The rotor core of a ten-pole servo motor is a 55 mm stack of identical sheets, 110 to a motor and 660,000 a year.
- Shaft: 36.04 h6 seat with a keyway 6 wide, its floor at radius 15.7.
- Magnets: ten round the rim, 16.4 wide with a flat base 28.5 from the axis and 0.3 mm chamfers. They are glued on and must be located sideways.
- The rear half of the stack has its poles 3 degrees round from the front half, with one sheet design for both.
- Each half must handle as one block before pressing.
- End plates have 3 mm clearance holes at (±14.4, ±19.8), with the tongue side on the x axis.
- Peak torque 27 N m, top speed 4,000 rpm.

At 660,000 a year a progressive die is the clear choice, in 0.5 mm M400-50A. The rim is ten flats, 57 mm across, with 1 mm nibs between them. Each magnet has 0.08 mm of play a side, and the corners' 0.25 mm radius fits under its chamfer.

A tongue 5.9 mm wide enters the keyway and stops 0.3 mm above its floor. At 27 N m the tongues of the whole stack see about 5 MPa of shear, even without the press fit.

The poles stand 1.5 degrees off the tongue. Turning half the stack over puts them 1.5 degrees the other way, which makes the 3 degrees with one die. Four 2 mm interlocks, pushed out 0.25 mm, join the sheets into packs. With the front pack turned over, the bumps face outward into the end plates' holes and the packs meet flat. Ten 4 mm holes lie at radius 22.5.

The model, in build123d:

```python
"""Rotor sheet."""

from functools import cache
from math import asin, cos, degrees, radians, sin
from build123d import *

SHEET_T = 0.5
POLES = 10
CORE_FLATS = 57
CORE_BORE = 36
CORE_HOLE_D, CORE_HOLE_R = 4, 22.5
INTERLOCK_D = 2
INTERLOCK_H = 0.25
INTERLOCK_R = 24.5
INTERLOCK_ANGLE = 54
MAGNET_W = 16.4
SKEW = 3
NIB_H, NIB_PLAY, NIB_R = 1, 0.08, 0.25
TONGUE_W = 5.9
TONGUE_TIP = 16
SIGNS = [(1, 1), (-1, 1), (-1, -1), (1, -1)]
UP = (Align.CENTER, Align.CENTER, Align.MIN)


def polar(r, angle):
    return r * cos(radians(angle)), r * sin(radians(angle))


def turned(point, angle):
    """A point (x, y, ...) turned about the origin."""
    c, s = polar(1, angle)
    return (point[0] * c - point[1] * s, point[0] * s + point[1] * c, *point[2:])


INTERLOCKS = [(a * INTERLOCK_R * cos(radians(INTERLOCK_ANGLE)), b * INTERLOCK_R * sin(radians(INTERLOCK_ANGLE))) for a, b in SIGNS]


def outline(points, plane=Plane.XZ):
    """A closed sketch through (u, v) or (u, v, corner radius); on Plane.XZ it is a half section, radius against z."""
    with BuildSketch(plane) as sketch:
        Polygon(*[p[:2] for p in points], align=None)
        for u, v, r in [p for p in points if len(p) > 2]:
            fillet(sketch.vertices().sort_by_distance((u, v, 0))[0], r)
    return sketch.sketch


POLE_ANGLES = [SKEW / 2 + k * 360 / POLES for k in range(POLES)]
POLE_SEAT = [(CORE_FLATS / 2 + rise, side * (MAGNET_W / 2 + NIB_PLAY), NIB_R) for side, rise in ((-1, NIB_H), (-1, 0), (1, 0), (1, NIB_H))]  # a magnet's flat between two nibs
ROTOR_OUTLINE = [turned(corner, angle) for angle in POLE_ANGLES for corner in POLE_SEAT]


def tongue_corners(bore):
    """The tongue on +x that enters the shaft's keyway, from the rim of the bore and back to it."""
    root = polar(bore / 2, degrees(asin(TONGUE_W / bore)))
    return [(root[0], -root[1]), (TONGUE_TIP, -root[1], 0.5), (TONGUE_TIP, root[1], 0.5), root]


def keyed_bore(bore):
    with BuildSketch() as hole:
        Circle(bore / 2)
        add(outline([*tongue_corners(bore), (bore, 0)], Plane.XY), mode=Mode.SUBTRACT)
    return hole.sketch


@cache
def make_rotor_sheet():
    """Its poles stand half the skew off the tongue. The die interlocks the sheets to packs of half the stack, and the front pack is turned over."""
    with BuildPart() as sheet:
        extrude(outline(ROTOR_OUTLINE, Plane.XY), amount=SHEET_T)
        extrude(keyed_bore(CORE_BORE), amount=SHEET_T, mode=Mode.SUBTRACT)
        with PolarLocations(CORE_HOLE_R, POLES, POLE_ANGLES[0]):
            Hole(CORE_HOLE_D / 2)
        with Locations(*INTERLOCKS):
            Cylinder(INTERLOCK_D / 2, SHEET_T + INTERLOCK_H, align=UP)
            Cylinder(INTERLOCK_D / 2, INTERLOCK_H, align=UP, mode=Mode.SUBTRACT)
    return sheet.part


result = make_rotor_sheet()
```
